The lid closes the top of a mower's blade motor, and a trailing wheel arm swivels on it. The datum is the housing's top face: 100 mm outside, 85 mm bore, four M4 threads on a 92.5 mm circle at 45°. The shaft's upper bearing (47 x 14 mm) starts 4 mm below the datum, slides in its seat and has a 1 mm wave washer on top. The arm's two plain bushes, 20 mm bore, occupy 18 to 72.5 mm; a shim and a spring washer take 2.5 mm more, and a washer with a central screw holds them down. An 8 mm hardened pin, 30 mm from the axis and midway between two of the threads, must stand 12 mm above the lid to limit the swivel. The wheel bends the pivot with 27 N m, three times that over bumps. It must keep out rain. 40 a year.

The pivot's root takes 81 N m over bumps. At 20 mm across, that is 81,000 / 785 = 103 MPa, and 6061-T6 yields at 240 MPa. But in a sharp corner, with the 0.2 mm that a tool's nose leaves, the peak is about 3 x 103 = 309 MPa, and repeated bumps can crack it. So the root has a 1.5 mm radius, which lowers the peak to about 1.8 x 103 = 185 MPa. The arm's designer is asked to give the lower bush's bore a 1.5 mm chamfer at its flange, to clear it. With that radius the pivot can be one piece with the lid, and no joint there can work loose. Both are turned from 100 mm bar.

The underside has a spigot that fits the 85 mm bore, with a groove for a 1.5 mm O-ring. The bearing's seat is cut in the same chucking, so it is true to the housing. It is 47.02 mm, which lets the outer ring slide under its washer, and runs up to 11 mm.

A 74 mm boss rises to 16 mm. It leaves a 5 mm roof over the bearing and gives the stop pin a 14 mm deep reamed hole. A 30 mm shoulder at 18 mm carries the lower bush. The pivot ends at 75 mm, so the washer seats on metal and sets the spring's squeeze. It has an M8 thread for the screw.

CAD program (CadQuery, mm):

```python
"""Motor lid. It carries the upper bearing, and the pin that the gauge arm swivels on."""

import cadquery as cq

B6204 = (20, 47, 14)
GRIP = 0.03
RING_T = 4
RING_Z = 58
HEAD_PLATE_T = 6
POT_Z = RING_Z + RING_T + HEAD_PLATE_T
POT_D = 100
POT_H = 56
LID_PCD = 92.5
STATOR_D = 85
LID_Z, LID_T, LID_BOSS_H, LID_SHOULDER = POT_Z + POT_H, 7, 16, 18
GAUGE_TOP = 195
GAUGE_STOP_R = 30
GAUGE_PIN = (8, 26)
GAUGE_PIN_IN = 14
BUSH_20 = (20, 23, 21.5, 30, 1.5)
GAUGE_SHIM = (20.1, 28, 1)
GAUGE_SPRING = (20.5, 28, 1.5)
GAUGE_PIN_TOP = GAUGE_TOP + BUSH_20[4] + GAUGE_SHIM[2] + GAUGE_SPRING[2]
PITCH = {3: 0.5, 4: 0.7, 5: 0.8, 6: 1, 8: 1.25, 10: 1.5, 12: 1.75, 16: 2}
LEAD_IN = 0.4
REAM_ROOM = 1

LID_BEARING_Z, LID_PIN_L = -4, GAUGE_PIN_TOP - LID_Z
WAVE_T = 1
LID_GROOVE = (82.7, -3, -1)
LID_ROOT_R = 1.5  # at the pivot's root, against cracks; the lower bush's bore needs a 1.5 mm chamfer to clear it
LID_POCKET_Z = LID_BEARING_Z + B6204[2] + WAVE_T

seat, (root, low, high) = B6204[1] + 0.02, LID_GROOVE  # the outer ring slides under the wave washer
pin_r = BUSH_20[0] / 2
part = (
    cq.Workplane("XZ")
    .moveTo(0, LID_POCKET_Z)
    .lineTo(seat / 2, LID_POCKET_Z)
    .lineTo(seat / 2, LID_BEARING_Z + 0.8)
    .lineTo(seat / 2 + 0.8, LID_BEARING_Z)
    .lineTo(STATOR_D / 2 - 0.4, LID_BEARING_Z)
    .lineTo(STATOR_D / 2, LID_BEARING_Z + 0.4)
    .lineTo(STATOR_D / 2, low)
    .lineTo(root / 2, low)
    .lineTo(root / 2, high)
    .lineTo(STATOR_D / 2, high)
    .lineTo(STATOR_D / 2, 0)
    .lineTo(POT_D / 2 - 0.5, 0)
    .lineTo(POT_D / 2, 0.5)
    .lineTo(POT_D / 2, LID_T - 0.5)
    .lineTo(POT_D / 2 - 0.5, LID_T)
    .lineTo(37, LID_T)
    .lineTo(37, LID_BOSS_H - 1)
    .lineTo(36, LID_BOSS_H)
    .lineTo(15, LID_BOSS_H)
    .lineTo(15, LID_SHOULDER)
    .lineTo(pin_r + LID_ROOT_R, LID_SHOULDER)
    .tangentArcPoint((pin_r, LID_SHOULDER + LID_ROOT_R), relative=False)
    .lineTo(pin_r, LID_PIN_L - 1)
    .lineTo(pin_r - 1, LID_PIN_L)
    .lineTo(0, LID_PIN_L)
    .close()
    .revolve(360, (0, 0), (0, 1))
)

# Lid screws
part = (
    part.copyWorkplane(cq.Workplane("XY", origin=(0, 0, LID_T)))
    .polarArray(LID_PCD / 2, 45, 360, 4)
    .hole(4.5)
)

# Blind threads and reamed holes keep some pilot hole under them.
reamed = GAUGE_PIN[0] - GRIP
part = (
    part.copyWorkplane(cq.Workplane("XY", origin=(0, 0, LID_BOSS_H)))
    .pushPoints([(0, GAUGE_STOP_R)])
    .cskHole(reamed, reamed + 2 * LEAD_IN, 90, GAUGE_PIN_IN)
    .pushPoints([(0, GAUGE_STOP_R)])
    .hole(round(reamed - 0.2, 1), GAUGE_PIN_IN + REAM_ROOM)
)
part = (
    part.copyWorkplane(cq.Workplane("XY", origin=(0, 0, LID_PIN_L)))
    .pushPoints([(0, 0)])
    .hole(8, 17)
    .pushPoints([(0, 0)])
    .hole(8 - PITCH[8], 17 + 3 * PITCH[8])
)

result = part
```
